At the tip of a window opener's chain, this piece carries the sash. Take the middle of its hinge pin as origin: x along the pin, y toward the opener, z up.

- The chain's end link reaches in from +y: 19.5 mm wide, centred on x 0, with a round eye 10.5 mm across. The piece swings 90° each way about it.
- The pin is 5 mm thick with an M4 tip, is put in from +x, and must unscrew. Tightening it must not pinch the link.
- The link loads the pin at x 3.25 with 400 N, push or pull; 610 N at stall.
- A 2 mm sash bracket is drawn onto the top by two countersunk M5 × 12 screws, 35 mm apart.
- When shut, the +y side may strike a flat plastic stop 26 mm wide.
- Exposed to damp air; 10,000 a year.

A fork carries the link between two cheeks, so each cheek passes its share of the load straight to the M5 screw beside it.

The piece is 48 × 17 × 10 mm, with a gap of 21 mm that leaves the link 0.75 mm on each side. A bridge 3.5 mm deep joins the cheeks at the front, its inner face 9 mm from the pin's axis, clear of the eye throughout the swing.

The 5.1 mm pin hole runs from the right and ends in a seat inside the left cheek, at x −14. The M4 thread lies beyond, from −16 to −24. Tightening therefore clamps the pin within that one cheek, and the fork is not squeezed.

The outline is constant through the height, so it is pressed flat with its chamfers and sintered in stainless steel. Pin hole and threads run across or need accuracy, and are drilled and tapped afterwards in a jig.

CAD program (CadQuery, mm):

```python
"""Crosspiece. About the middle of the sash pin. Its two M5 screws are parked in it: the fitter takes them out, and with them draws the sash bracket
(2 thick, with dimples that nest in the countersinks, sold apart) down onto its top. Until then their tips stand 2 out below."""

import math

import cadquery as cq

SASH_PIN_D = 5
SASH_BORE, SASH_THREAD = SASH_PIN_D + 0.1, 4
CROSS_LONG, CROSS_DEEP, CROSS_T, CROSS_BACK = 48, 17, 10, 4.5  # CROSS_BACK: from the pin to the face toward the case
CROSS_FORK, CROSS_BRIDGE, CROSS_SCREWS, CROSS_SCREW_AT = 21, 3.5, 35, 6.1
CROSS_R, CROSS_CHAMFER = 2, 0.6

DRILL_POINT = 0.6  # the depth of a drill's cone, for each mm of its radius


def drilled(d, mouth, floor):
    """A drilled hole along x, with its point beyond the floor."""
    way = 1 if floor > mouth else -1
    return (
        cq.Workplane("XY")
        .polyline([(mouth, 0), (mouth, d / 2), (floor, d / 2), (floor + way * DRILL_POINT * d / 2, 0)])
        .close()
        .revolve(360, (0, 0, 0), (1, 0, 0))
    )


CROSS_FRONT, CROSS_END = CROSS_DEEP - CROSS_BACK, CROSS_LONG / 2
CROSS_HOLES = [(way * CROSS_SCREWS / 2, -CROSS_SCREW_AT) for way in (-1, 1)]
CROSS_SINK = 9.6
PUNCH_LAND = 0.15  # each chamfer ends in a flat
SASH_FLOOR, SASH_RELIEF_D, SASH_RELIEF_END = -14, 4.2, -16  # the pin seats in the left cheek, ahead of its thread, and leaves the fork unsqueezed


def outline(inset=0):
    """The crosspiece from above, drawn in by the inset all round."""
    end, front, back = CROSS_END - inset, CROSS_FRONT - inset, CROSS_BACK - inset
    fork, bridge = CROSS_FORK / 2 + inset, CROSS_BRIDGE - CROSS_FRONT - inset
    corners = [(-end, -front), (end, -front), (end, back), (fork, back),
               (fork, bridge), (-fork, bridge), (-fork, back), (-end, back)]
    return (
        cq.Sketch()
        .polygon(corners + corners[:1])
        .vertices(">>Y[1]").fillet(1 + inset)
        .reset()
        .vertices(">Y and (not (<X or >X))").fillet(1.2 - inset)
        .reset()
        .vertices("<X or >X").fillet(CROSS_R - inset)
        .reset()
    )


def crosspiece_blank():
    core = (
        cq.Workplane("XY", origin=(0, 0, -CROSS_T / 2))
        .placeSketch(outline(PUNCH_LAND))
        .extrude(CROSS_T)
        .faces("|Z").edges()
        .chamfer(CROSS_CHAMFER, CROSS_CHAMFER * math.tan(math.radians(40)))
    )
    return (
        cq.Workplane("XY", origin=(0, 0, CROSS_CHAMFER - CROSS_T / 2))
        .placeSketch(outline())
        .extrude(CROSS_T - 2 * CROSS_CHAMFER)
        .union(core)
    )


block = crosspiece_blank()
for d, floor in ((SASH_BORE, SASH_FLOOR), (SASH_RELIEF_D, SASH_RELIEF_END), (SASH_THREAD, -CROSS_END)):
    block = block.cut(drilled(d, CROSS_END, floor))

block = (
    block.copyWorkplane(cq.Workplane("XY", origin=(0, 0, CROSS_T / 2)))
    .pushPoints(CROSS_HOLES)
    .cskHole(5, CROSS_SINK, 90)
)

result = block
```
